- Carries the printed rim of a 200 mm rover wheel on its axle and brings the drive torque to it.
- Datum: z = 0 is the wheel's mid-plane, z outward along the axle.
- Runs on two ball bearings 30 × 37 × 4, at z = -2 to 2 and z = 26 to 30.
- Rim: six lugs with their seats at z = 4, M3 screws on a 165 mm circle entering from behind. Stops on the rim centre whatever lies inside 176.4 mm.
- Torque arrives through a cap on the front face, at z = 35: six M2.5 screws on a 42 mm circle, and a 36.85 mm spigot 3 mm deep.
- A fixed flange, 42 mm across, ends at z = -4.
- Peak torque 6.2 N m. Up to 62 N sideways at the tread.
- Dry sand and dust; every gram counts. Eight a year.

The rim needs holding at six points only, so I make a hexagonal hub, 42 mm across flats, with six blades. It is turned from a 6061 slug, then the blades are milled out of the disc. A casting would need a pattern for eight pieces.

Each blade is 3 mm thick and deep along the axle: 20 mm at the root, 8 at the tip. If one blade takes the whole side load, it is worst off just inside its tip, 29 mm from the tread: 62 × 29 / 38 mm³ = 47 MPa. Peak torque puts 12.5 N on each tip, and 12.5 × 56 / 30 mm³ = 23 MPa at the root.

The tips widen to pads, 10 wide and 8 thick, tapped through for M3. Their ends lie on 176 mm, so the rim's stops centre them with 0.2 to spare.

The bore steps down to 35 between the bearings, which gives each outer ring a shoulder. The cap's screws sit at the hexagon's corners, where the blades run in and there is metal for the threads.

CAD program (build123d, mm):

```python
"""Hub. A hexagonal hub with six tapering blades."""

import functools
from collections import namedtuple
from math import acos, atan2, cos, degrees, hypot, radians, sin, sqrt, tan
from build123d import *

LEAD = 0.4  # lead-in of seats and spigots
N7 = 0.01
PITCH = {2: 0.4, 2.5: 0.45, 3: 0.5, 4: 0.7, 5: 0.8}
Bearing = namedtuple("Bearing", "bore outside width land")
B6706 = Bearing(30, 37, 4, 32.6)
SPOKES, SPOKE_W, SPOKE_CIRCLE, SPOKE_END, SPOKE_FACE, PAD_W, PAD_T = 6, 3, 165, 176, 4, 10, 8
HUB_FLATS = 42
HUB_BOSS = 41
HUB_BACK = -2
HUB_FRONT = 35
HUB_SEAT = 26
CAP_CIRCLE = 42
X, Y, Z = Vector(1, 0, 0), Vector(0, 1, 0), Vector(0, 0, 1)


def at(x=0, y=0, z=0, way=Z, side=None):
    """A place whose z points along way."""
    return Location(Plane((x, y, z), x_dir=side or (Y if abs(way.X) > 0.99 else X - way * way.X), z_dir=way))


def polar(r, angle, centre=(0, 0)):
    return centre[0] + r * cos(radians(angle)), centre[1] + r * sin(radians(angle))


def ring(circle, count, z, way=Z, start=0):
    """Places evenly spaced on a bolt circle."""
    return [at(*polar(circle / 2, start + k * 360 / count), z, way) for k in range(count)]


def chain(corners):
    """Lines and arcs (start, middle or None, end) round corners: (a, b), (a, b, radius) or (a, b, -chamfer)."""
    turns = []
    for before, corner, after in zip(corners[-1:] + corners[:-1], corners, corners[1:] + corners[:1]):
        p, size = Vector(*corner[:2]), corner[2] if len(corner) > 2 else 0
        u, v = (Vector(*before[:2]) - p).normalized(), (Vector(*after[:2]) - p).normalized()
        half = acos(u.dot(v)) / 2
        back = size / tan(half) if size > 0 else -size
        turns.append((p + u * back, p + (u + v).normalized() * (size / sin(half) - size) if size > 0 else None, p + v * back))
    joined = [s for a, b in zip(turns, turns[1:] + turns[:1]) for s in (a, (a[2], None, b[0]))]
    return [s for s in joined if (s[2] - s[0]).length > 1e-6]


def bounded(segments):
    edges = [Edge.make_line(a, b) if middle is None else Edge.make_three_point_arc(a, middle, b) for a, middle, b in segments]
    face = Face(Wire(edges))
    return face if face.normal_at().Z > 0 else -face


def outline(*corners):
    return bounded(chain(list(corners)))


def halved(section):
    """A turned section is listed as (diameter, z, radius or -chamfer)."""
    return [(d / 2, *rest) for d, *rest in section]


def turned(section, mode=Mode.ADD, place=Location()):
    revolve(place * (Plane.XZ * outline(*halved(section))), Axis(place), mode=mode)


def slab(face, z0, z1, mode=Mode.ADD, plane=Plane.XY):
    """Extrudes a sketch between two heights over a plane."""
    extrude(plane.offset(z0) * face, z1 - z0, dir=plane.z_dir, mode=mode)


Bore = namedtuple("Bore", "kind place d depth through mouth")
hole_table = []


def sink(kind, places, d, depth, through, mouth, section):
    hole_table.extend(Bore(kind, place, d, depth, through, mouth) for place in places)
    tool = Solid.revolve(Plane.XZ * outline(*halved([(0, 0), *section, (0, section[-1][1])][: len(section) + 1 + (section[-1][0] > 0)])), 360, Axis.Z)
    add([place * tool for place in places], mode=Mode.SUBTRACT)


def tapped(places, d, depth, through=False):
    core, deep = d - PITCH[d], depth + 3 * PITCH[d]
    end = [] if through else [(core, -depth), (core, -deep), (0, -deep - 0.3 * core)]
    sink("tap", places, d, depth, through, None, [(d, 0), (d, -depth), *end])


SPOKE_HOLES = functools.partial(ring, SPOKE_CIRCLE, SPOKES)
HUB_BORE = B6706.outside - N7
HUB_SECTION = [(HUB_BORE, HUB_BACK, -LEAD), (HUB_BOSS, HUB_BACK), (HUB_BOSS, SPOKE_FACE), (SPOKE_END, SPOKE_FACE, -LEAD),
               (SPOKE_END, SPOKE_FACE + PAD_T, -LEAD), (148, SPOKE_FACE + PAD_T), (52, HUB_FRONT - 11), (52, HUB_FRONT, -LEAD),
               (HUB_BORE, HUB_FRONT, -LEAD), (HUB_BORE, HUB_SEAT), (35, HUB_SEAT), (35, HUB_BACK + B6706.width), (HUB_BORE, HUB_BACK + B6706.width)]

with BuildPart() as p:
    turned(HUB_SECTION)
    corner, tip = HUB_FLATS / sqrt(3), SPOKE_END / 2 + 1
    root = corner - SPOKE_W / 2 / sqrt(3)
    blade = [(root, SPOKE_W / 2, 4.5), (SPOKE_CIRCLE / 2 - 11, SPOKE_W / 2, 4.5), (SPOKE_CIRCLE / 2 - 4, PAD_W / 2, 3), (tip, PAD_W / 2)]
    spoke = [(x, -y, *r) for x, y, *r in blade] + blade[::-1]
    star = [(*polar(hypot(x, y), degrees(atan2(y, x)) + k * 360 / SPOKES), *r) for k in range(SPOKES) for x, y, *r in spoke]
    slab(outline(*star), HUB_BACK - 1, HUB_FRONT + 1, Mode.INTERSECT)
    tapped(SPOKE_HOLES(SPOKE_FACE + PAD_T), 3, PAD_T, through=True)
    tapped(ring(CAP_CIRCLE, SPOKES, HUB_FRONT), 2.5, 6)

result = p.part
```
